A robot's mast, an aluminium tube 75 mm outside and 69 mm inside, needs a foot under a 4 mm aluminium top plate. The datum is the plate's underside on the mast's axis. The plate has an 86.5 mm hole and four M4 threads on a 99 mm circle, at 45 degrees to the front. From 11 mm down the foot must fit a tank's chimney, 92 mm wide at its narrowest. A 63 mm fog duct passes up through the mast and must stay clear. Someone may push with 100 N sideways, 544 mm above the plate. For service, plate, foot and mast lift off together, and only then must the mast come out of its foot. 300 a year.

The push makes 54 N m, and a shallow foot would turn that into large side forces. I make the socket 94 mm deep, turned from thick 6061-T6 tube. The bore is 75.6 mm and the outside 86 mm, so it passes the chimney with 3 mm a side.

A floor 4 mm thick carries the mast and leaves a 68 mm way for the duct. M5 lock screws at two heights 60 mm apart, at 0 and 120 degrees, press the mast against the far wall. The upper ones see up to about 1,190 N each, and the 5.2 mm wall gives them their thread.

The 112 × 4 mm flange bears on the plate from below, and a 2 mm rim centres it. Pushed along a diagonal, one M4 screw takes about 54 / 0.099 = 550 N, or 63 MPa.

The model, in build123d:

```python
"""Mast socket. The origin is on the mast's axis at the top of the rim, 2 mm above the plate's underside; heights named _Z or _TOP count from the floor."""

import math
from build123d import *

WALL = 3  # of the body's shell, which lies on the plate
CLEAR = {3: 3.4, 4: 4.5, 5: 5.5, 6: 6.6, 8: 9}
LEAD_IN = 0.5
BODY_TOP = 790
LID_T = 4
FOOT_H = 3
RECESS_Z = BODY_TOP - LID_T - FOOT_H
MAST_Z = 684
PLATE_T = 4
TOP_PLATE_Z = RECESS_Z - WALL - PLATE_T


def polar(r, angle):
    return r * math.cos(math.radians(angle)), r * math.sin(math.radians(angle))


SOCKET_D, SOCKET_BORE, SOCKET_WAY, SOCKET_FLOOR, SOCKET_FLANGE_D, SOCKET_FLANGE_T, SOCKET_PCD = 86, 75.6, 68, 4, 112, 4, 99
SOCKET_PILOT, SOCKET_LOCK_Z, SOCKET_LOCK_ANGLES = 2, (700, 760), (0, 120)
SOCKET_TOP = TOP_PLATE_Z + SOCKET_PILOT
SOCKET_SCREWS = [polar(SOCKET_PCD / 2, angle) for angle in (45, 135, 225, 315)]


def disc(d, z0, z1, mode=Mode.ADD):
    with Locations((0, 0, (z0 + z1) / 2)):
        Cylinder(d / 2, abs(z1 - z0), mode=mode)


def circles(part, d, z=None):
    return [e for e in part.edges().filter_by(GeomType.CIRCLE) if abs(2 * e.radius - d) < 1e-3 and (z is None or abs(e.arc_center.Z - z) < 1e-3)]


def radial(angle, r, z, rise=0):
    """A plane at r from the robot's axis whose z points outward, raised by rise; its y is up."""
    out, up = math.cos(math.radians(rise)), math.sin(math.radians(rise))
    return Plane((*polar(r, angle), z), x_dir=(*polar(1, angle + 90), 0), z_dir=(*polar(out, angle), up))


SOCKET_LOCKS = [radial(angle, SOCKET_D / 2, z) for angle in SOCKET_LOCK_ANGLES for z in SOCKET_LOCK_Z]

depth = SOCKET_TOP - MAST_Z
with BuildPart() as socket:
    disc(SOCKET_FLANGE_D, -SOCKET_PILOT - SOCKET_FLANGE_T, -SOCKET_PILOT)
    disc(SOCKET_D, -depth - SOCKET_FLOOR, 0)
    CounterBoreHole(SOCKET_WAY / 2, SOCKET_BORE / 2, depth)
    chamfer(circles(socket, SOCKET_BORE, 0) + circles(socket, SOCKET_D, -depth - SOCKET_FLOOR), 2 * LEAD_IN)
    with Locations(*[Pos(*p, -SOCKET_PILOT - SOCKET_FLANGE_T) * Rot(180, 0, 0) for p in SOCKET_SCREWS]):
        CounterSinkHole(CLEAR[4] / 2, 4.5, 2 * SOCKET_FLANGE_T, 90)
    with Locations((0, 0, -SOCKET_TOP)), Locations(*SOCKET_LOCKS):
        Hole(2.5, SOCKET_D - SOCKET_BORE)

result = socket.part
```
